Chips must be kept off the outer side of a robot track's guide rails, and this guard does it over one 2,000 mm bay. It is fixed to the bed's outer wall, 475 mm from the track's middle, where M5 threads lie 146 mm above the floor, at the bay's middle and 850 mm to each side. Below, gussets on the same wall reach 115 mm above the floor. Inside, a carriage passes with its edge 470 mm from the middle and its top at 280 mm; a stand on it reaches higher, out to 425 mm. The guard carries no load beyond a knock, and one person should be able to take it off. 240 a year.

The guard has to rise past the moving carriage and reach in over its edge without touching it. A single folded sheet does both: 2 mm DC01, laser cut, folded once and powder coated. It weighs about 8 kg, so one person can lift it.

It is 203 mm high and starts 117 mm above the floor, 2 mm over the gussets. Its top is then at 320 mm, and the lip's underside clears the carriage by 38 mm. The 47 mm lip ends 430 mm from the track's middle. It overlaps the carriage's edge by 40 mm and passes the stand with 5 mm to spare. The fold also stiffens the free upper edge, since all screws are near the bottom.

The length is 1,998 mm, which leaves a 2 mm gap between neighbours. Three 6.5 mm holes for M5 screws allow for errors in the bed's threads.

The model, in OpenSCAD:

```openscad
/*
Side cover, drawn lying on its outer face.

X runs up the bed's wall from the cover's lower edge, 117 mm above the floor; Y runs along the track from the bay's middle;
Z points in toward the track's middle from the outer face, which stands 477 mm from it.
*/

$fn = 96;

BAY = 2000;
SHEET = 2;
SEAM = 2;
COVER_Z = 117;
COVER_H = 203;
COVER_LIP = 47;
WALL_SCREW_Z = 146;
COVER_SCREW_Y = [-850, 0, 850];

eps = 0.1;

// Holes along Z through the sheet.
module through(spots, d) {
    for (p = spots)
        translate([p[0], p[1], -eps])
            cylinder(d = d, h = SHEET + 2 * eps);
}

function arc(c, r, from, to, n = $fn / 4) =
    [for (i = [0:n]) let (a = from + (to - from) * i / n) c + r * [cos(a), sin(a)]];

// Sheet on y = 0 from x = 0 to width, with a flange of that height at the far edge; inner radius t.
module folded_section(width, height, t = SHEET) {
    bend = [width - 2 * t, 2 * t];
    polygon(concat(
        [[0, 0]],
        arc(bend, 2 * t, -90, 0),
        [[width, height], [width - t, height]],
        arc(bend, t, 0, -90),
        [[0, t]]
    ));
}

difference() {
    rotate([90, 0, 0])
        linear_extrude(height = BAY - SEAM, center = true)
            folded_section(COVER_H, COVER_LIP);
    through([for (y = COVER_SCREW_Y) [WALL_SCREW_Z - COVER_Z, y]], 6.5);
}
```
